We need the M6 pressing spindle of a hand-operated hold-down clamp. It stands upright in the clamp's arm and presses on the work through a moulded rubber tip. Heights are from the tip's pressing face, at the middle setting.

- The arm's edges lie at 24.2 and 36.9 mm, and its slot is 6.3 mm wide. A 1.2 mm washer and a 3 mm M6 × 1 nut grip each edge.
- Height must adjust by 5 mm either way. The user turns the spindle by its tip.
- The rubber has a 12 mm face, widens to 16 mm at 11.3 mm and closes to 6 mm at 14.7 mm, where its mould seals on the spindle. Painted work must not be marked, so leave at least 5 mm of rubber under the metal.
- The rubber must neither pull off nor turn on the spindle.
- Thrust from the work: up to 2,700 N along the axis.
- Indoor air with coolant mist.
- Yearly need: 20,000.

The nuts and washers reach from 20 to 41.1 mm above the pressing face. With 5 mm of adjustment either way, thread is needed from 15 to 46.1 mm. I give it 32 mm, from 14.7 to 46.7; at the lowest setting its end chamfer costs the top nut 0.2 mm of thread.

The lower end is a head 4 mm thick and 12 mm across, as wide as the rubber's face, so it backs nearly all of it. Under it lie 5.5 mm of rubber. Six flats, 11 mm across, keep the rubber from turning, and the narrow neck above lets it close behind the head.

Thrust gives 2,700 / 20.1 = 134 MPa on the thread's stress area, which low-carbon steel carries. C10C also heads cold without cracking. The head takes 113 × 4 / 22.5 = 20 mm of wire, nearly four diameters, so it is formed in two blows and then trimmed to its flats.

The wire is 5.35 mm, the size from which an M6 thread is rolled. The neck stays at that size for 5.2 mm, which keeps the rolling dies off the head. Zinc plating protects it from the mist.

The model, in build123d:

```python
"""Spindle."""

from build123d import *

THREAD_D, PITCH, THREAD_L, POINT = 6, 1, 32, 0.8
SHANK_D = THREAD_D - 0.65 * PITCH
TIP_H = 14.7
TIP_FACE_D = 12
PAD, FOOT_AF, FOOT_H, FOOT_EDGE = 5.5, 11, 4, 1  # the rubber under the head, which is as wide as the tip's face and has six flats
SHANK_L = TIP_H - PAD - FOOT_H


def rounded(corners):
    """The face inside corners (x, y, radius)."""
    with BuildSketch() as sketch:
        with BuildLine():
            FilletPolyline([c[:2] for c in corners], radius=[c[2] for c in corners], close=True)
        make_face()
    return sketch.sketch


def spindle_foot():
    """Half the section of the head that the tip is moulded round, up to the thread at z = 0."""
    r, end = TIP_FACE_D / 2, PAD - TIP_H
    return [(0, end, 0), (r, end, FOOT_EDGE), (r, -SHANK_L, FOOT_EDGE), (SHANK_D / 2, -SHANK_L, FOOT_EDGE), (SHANK_D / 2, 0, 0)]


r = THREAD_D / 2
with BuildPart() as spindle:
    with BuildSketch(Plane.XZ):
        add(rounded([*spindle_foot(), (r, 0, 0), (r, THREAD_L - POINT, 0), (r - POINT, THREAD_L, 0), (0, THREAD_L, 0)]))
    revolve(axis=Axis.Z)
    with BuildSketch():
        RegularPolygon(FOOT_AF / 2, 6, major_radius=False)
    extrude(amount=THREAD_L, both=True, mode=Mode.INTERSECT)

result = spindle.part
```
